- Threaded point in a drone's fuselage for one of the four M5 bolts that hold the wing on.
- It sits in a 9.2 mm hole through a plywood seat, 6 mm thick. Datum: the seat's top face, z up. A 2 mm deck lies on that face, so nothing may stand above it.
- The bolt comes from above, and its end reaches z -10.
- The bolt pulls upward. At 4 g about 8 kg of fuselage hangs from the wing; with the load on one diagonal, a point carries up to 200 N.
- The bolt is tightened to 0.5 N m and undone for service many times.
- Below the seat there is room for 20 mm across and 8 mm down.
- 80 a year.

Wood won't hold a thread that is undone again and again, so the thread goes into metal and the metal spreads the pull over the wood. The piece is round with one shoulder: I turn it from 6061-T6 bar, then drill and tap it M5.

The shank is 9 mm across and 6 mm long, flush with the seat's top. A flange, 14 mm across and 4 mm thick, lies underneath, so the bolt draws it against the plywood and the glue doesn't carry the pull. Its ring has 87 mm². Tightening clamps with about 0.5 / (0.2 × 0.005) = 500 N, more than the 200 N pull, and presses with 5.7 MPa at most.

The thread runs through both parts, so the bolt has all 10 mm in it. Epoxy round the shank stops it turning: 0.5 N m at a radius of 4.5 mm is 111 N on 170 mm², or 0.7 MPa, and the flange's face adds to that. Both ends have a 0.5 mm chamfer.

CAD program (CadQuery, mm):

```python
"""Hardpoint."""

import cadquery as cq

SEAT_PLY = 6
BUSH_D, BUSH_FLANGE_D, BUSH_FLANGE_T = 9, 14, 4


def make_hardpoint():
    """An M5 bush, potted in the plywood; its flange takes the pull. Drawn upside down: z = 0 is the seat's underside, and z points down."""
    bush = cq.Workplane("XY").circle(BUSH_D / 2).extrude(-SEAT_PLY)
    flange = cq.Workplane("XY").circle(BUSH_FLANGE_D / 2).extrude(BUSH_FLANGE_T)
    return (
        bush.union(flange)
        .faces("<Z or >Z")
        .edges()
        .chamfer(0.5)
        .faces(">Z")
        .workplane(origin=(0, 0, 0))
        .hole(5)
    )


result = make_hardpoint()
```
